A robot's upper body stands on a disc that turns on a central column over a fixed plate. If someone leans on the body, supports near the rim must catch the disc before the column is overloaded.

- Datum: the fixed plate's upper face, on the turning axis.
- The disc's underside is 26 mm above the datum. Disc and plate both have a radius of 152.5 mm.
- Each support has two 3.4 mm holes in the 4 mm plate, at 146 mm radius and 12 mm apart across the radius. They are reached from below.
- In normal running the disc must turn free.
- Leaning puts up to 130 N down on one support, perhaps while the disc turns. The disc is anodised and must not be scored.
- Stay inside the rim.
- Dry indoor use; six a year.

The disc may slide on the support under load, so I want a plastic that runs dry against anodised aluminium. Acetal does, and it saws and taps cleanly.

A plain block is enough: 10 mm along the radius, 22 mm across it and 25 mm high. That leaves 1 mm under the disc. A leaning disc meets the block's outer edge first, 151 mm from the axis, so toward a support the body can lean by only 1/151 of a radian, about 0.4 degrees, before it is caught. The load then bears on a narrow strip along that edge, not on the whole top. Even on a strip 0.5 mm wide the pressure is 130 / (0.5 x 22) = 12 MPa, which acetal carries easily, as it yields at about 60 MPa.

At 146 mm radius the block's outer corners reach 151.4 mm and stay inside the rim. Two M3 threads, 10 mm deep, enter from below. They leave the top face plain, so no screw head can touch the disc. Two screws also stop the block from twisting when the disc drags on it.

The part in OpenSCAD (millimetres):

```openscad
// Rim tab. Catches the disc's rim when someone leans on the body.
//
// The origin is the middle of its foot, on the plate's upper face and 146 mm from the turning axis; x runs along the radius.

$fn = 96;

PITCH = 0.5;  // M3
TAB_W = 22;
TAB_T = 10;
TAB_H = 25;
TAB_PITCH = 12;
eps = 0.01;

// A hole going up from the foot.
module drilled(d, depth) {
    translate([0, 0, -eps])
        cylinder(d = d, h = depth + eps);
}

// A blind thread, with the tap drill three pitches deeper.
module tapped(d, depth) {
    drilled(d, depth);
    drilled(d - PITCH, depth + 3 * PITCH);
}

difference() {
    translate([-TAB_T / 2, -TAB_W / 2, 0])
        cube([TAB_T, TAB_W, TAB_H]);
    for (s = [-1, 1])
        translate([0, s * TAB_PITCH / 2, 0])
            tapped(3, 10);
}
```
